Two angular contact bearings, 25 × 37 × 7 mm, carry a spindle at 10,000 rpm. They are a matched pair whose preload is ground into their faces. This part holds their outer rings apart.

- Facing sides of the bearings: 28 mm apart, nominally.
- Each bearing may be up to 0.25 mm narrow, yet the finished pack must measure 42 mm within 0.02.
- An inner spacer, 28.5 mm across, turns inside; both spacers must be equally long or the preload changes.
- Housing bore: 37 mm.
- Outer rings present a face from 33.5 mm outwards; inside that are shields that must not be touched.
- Axial clamping force: about 4 kN.
- Needed: 300 a year.

Length and parallel faces matter here; the diameters only have to clear. Two narrow bearings need up to 28.5 mm between them, so the ring is turned from C45 tube to a length of 28.7 mm. Its faces are then ground together with the inner spacer's, to suit the measured widths of the two bearings. That gives equal lengths and a true pack in one operation.

The outside is 36.9 mm, an easy fit in the housing, because the bearings do the locating. The 30 mm bore clears the turning spacer by 0.75 mm all round. At both ends the bore opens in a 1.75 mm chamfer to 33.5 mm, so the ring touches only the bearing rings and stays off the shields. Grinding takes up to 0.35 mm off each face, so on the turned ring these chamfers are cut 2.1 mm deep, and the 0.3 mm ones outside 0.65 mm.

At a length of 28 mm the remaining end face is about 153 mm², so 4 kN presses on it with 26 MPa. At 28.5 mm less is ground off the chamfers, which leaves about 99 mm² and 41 MPa. Soft C45 carries either without hardening.

CAD program (CadQuery, mm):

```python
"""Outer spacer."""

import cadquery as cq

EASY = 0.1
EDGE = 0.3
# 71805, angular contact: a matched pair, back to back, with 25 N of preload ground into its faces
MAIN_OUTSIDE = 37
MAIN_WIDTH = 7
MAIN_OUTER_RING = 33.5
MAIN_SPAN = 35
SPACER_L = MAIN_SPAN - MAIN_WIDTH  # both spacers alike, so that the pair keeps the preload that it was matched to
OUTER_SPACER_OUTSIDE_D = MAIN_OUTSIDE - EASY
OUTER_SPACER_BORE_D = 30
OUTER_SPACER_BORE_EDGE = (MAIN_OUTER_RING - OUTER_SPACER_BORE_D) / 2  # chamfered clear of the bearings' shields

ring = (
    cq.Workplane("XY")
    .circle(OUTER_SPACER_OUTSIDE_D / 2)
    .circle(OUTER_SPACER_BORE_D / 2)
    .extrude(SPACER_L)
    .faces("|Z")
    .edges(cq.selectors.RadiusNthSelector(0))
    .chamfer(OUTER_SPACER_BORE_EDGE)
    .faces("|Z")
    .edges(cq.selectors.RadiusNthSelector(-1))
    .chamfer(EDGE)
)

result = ring
```
